- First driver in a servo's gear train, fixed on the motor's shaft.
- Shaft: 1.0 mm steel, its last 1.4 mm knurled to 1.05. Measured from the motor's front face, the boss ends at 0.6 mm and the shaft at 2.2.
- Driven wheel: 35 teeth, module 0.3, 20 degrees, profile shift -0.5, on a centre 6.3 mm away. Its face runs from 0.9 to 1.5 mm above the motor, and it can float 0.05 mm down and 0.1 mm up. The reduction is 5:1.
- Another wheel passes overhead at 3.25 mm.
- Motor: 2.6 mN m at stall, 19,200 rpm free, reversing constantly.
- Greased, inside a closed case.
- 50,000 a year.

A 5:1 reduction from 35 teeth needs 7, and 42 teeth of module 0.3 fit the 6.3 mm centres exactly.

So few teeth would be badly undercut. A profile shift of +0.5 relieves most of that and matches the wheel's -0.5, so the centres stay put. It also raises the root diameter from 1.35 to 1.65 mm. Over a 1.0 mm bore that leaves 0.32 mm of metal where there would be 0.17.

The teeth carry only 2.6 mN m / 0.99 mm, the base radius, or 2.6 N, so brass is strong enough. It is turned and hobbed from bar. The bore has the plain shaft's size, so only the crests of the knurl bite, and they press into brass easily.

The pinion is 1.4 mm long, more than twice the wheel's face, to grip the whole knurl. It covers the wheel throughout its float.

CAD program (build123d, mm):

```python
"""Motor pinion. Its lower end is at z = 0, which is 0.8 mm above the motor's front face."""

import math
from build123d import *

MODULE = 0.3  # the driven wheel's
PRESSURE_ANGLE, BACKLASH, ROOT_R = 20, 0.01, 0.09
MOTOR_TEETH = 7
PINION_SHIFT = 0.5
MOTOR_PINION_D = 2.92
MOTOR_PINION_LENGTH = 1.4
MOTOR_SHAFT_D = 1


def polar(radius, angle):
    return radius * math.cos(angle), radius * math.sin(angle)


def gear_outline(teeth, shift, tip_d, backlash=BACKLASH):
    """Involute spur gear, with a tooth on +X."""
    pressure, pitch_r = math.radians(PRESSURE_ANGLE), MODULE * teeth / 2
    base_r, root_r, tip_r = pitch_r * math.cos(pressure), pitch_r - MODULE * (1.25 - shift), tip_d / 2
    thickness = MODULE * (math.pi / 2 + 2 * shift * math.tan(pressure)) - backlash

    def half_tooth(radius):
        roll = math.acos(min(base_r / radius, 1))
        return thickness / (2 * pitch_r) + math.tan(pressure) - pressure - math.tan(roll) + roll

    fillet_top = root_r + ROOT_R
    start_r = max(base_r, fillet_top)
    radii = [start_r + (tip_r - start_r) * (k / 4) ** 1.5 for k in range(5)]
    step, neck = 2 * math.pi / teeth, half_tooth(fillet_top)
    foot = neck + ROOT_R / root_r
    with BuildSketch() as gear:
        with BuildLine():
            for middle in (k * step for k in range(teeth)):
                rising = [polar(r, middle - half_tooth(r)) for r in radii]
                falling = [polar(r, middle + half_tooth(r)) for r in reversed(radii)]
                RadiusArc(polar(root_r, middle - foot), polar(fillet_top, middle - neck), ROOT_R)
                if fillet_top < base_r:
                    Line(polar(fillet_top, middle - neck), rising[0])
                    Line(falling[-1], polar(fillet_top, middle + neck))
                Spline(*rising)
                ThreePointArc(rising[-1], polar(tip_r, middle), falling[0])
                Spline(*falling)
                RadiusArc(polar(fillet_top, middle + neck), polar(root_r, middle + foot), ROOT_R)
                ThreePointArc(polar(root_r, middle + foot), polar(root_r, middle + step / 2), polar(root_r, middle + step - foot))
        make_face()
    return gear.sketch


with BuildPart() as pinion:
    extrude(gear_outline(MOTOR_TEETH, PINION_SHIFT, MOTOR_PINION_D), MOTOR_PINION_LENGTH, dir=(0, 0, 1))
    Hole(MOTOR_SHAFT_D / 2)

result = pinion.part
```
